Rain running down a wall can follow a fixing screw into an outdoor junction box. This part seals the two upper screw holes, so we need 40,000 a year, shipped loose in a bag for the installer.

It sits inside the box on a flat steel seat 17.5 mm across, around a 7.1 mm hole. A 4.83 mm screw goes through its centre, and a steel washer, 15 mm across with a 5.3 mm hole, presses on it from the front. The hung conduit tips the box forward and pulls each upper screw with 72 N. Temperatures run from -30 to 60 °C. Installers tighten by feel, on seats that are powder coated and not perfectly flat.

The clamping force is whatever the installer's wrist gives, so the seal must close at low pressure and tolerate an uneven seat. Cork does that, and it hardly bulges sideways when squeezed, so it stays under the steel washer.

A plain ring can be cut from sheet on a steel-rule die with almost no tooling cost. The outside is 16 mm: it drops into the 17.5 mm seat and covers the full face of the 15 mm washer. The 5 mm hole is close round the screw, and the seat's edge keeps the ring over the larger hole in the steel.

It is 3 mm thick, which allows about 0.5 mm of squeeze to take up the unevenness. The 72 N pull on the 137 mm² between washer and seat is 0.53 MPa. Cork slowly takes a set, so the hold after hot summers is to be tested.

The model, in FreeCAD:

```python
"""Sealing washer."""

import FreeCAD as App
import Part
from FreeCAD import Vector

SEAL_D, SEAL_HOLE, SEAL_T = 16, 5, 3

washer = Part.makeCylinder(SEAL_D / 2, SEAL_T)
hole = Part.makeCylinder(SEAL_HOLE / 2, SEAL_T + 2, Vector(0, 0, -1))

result = washer.cut(hole)
Part.show(result)
```
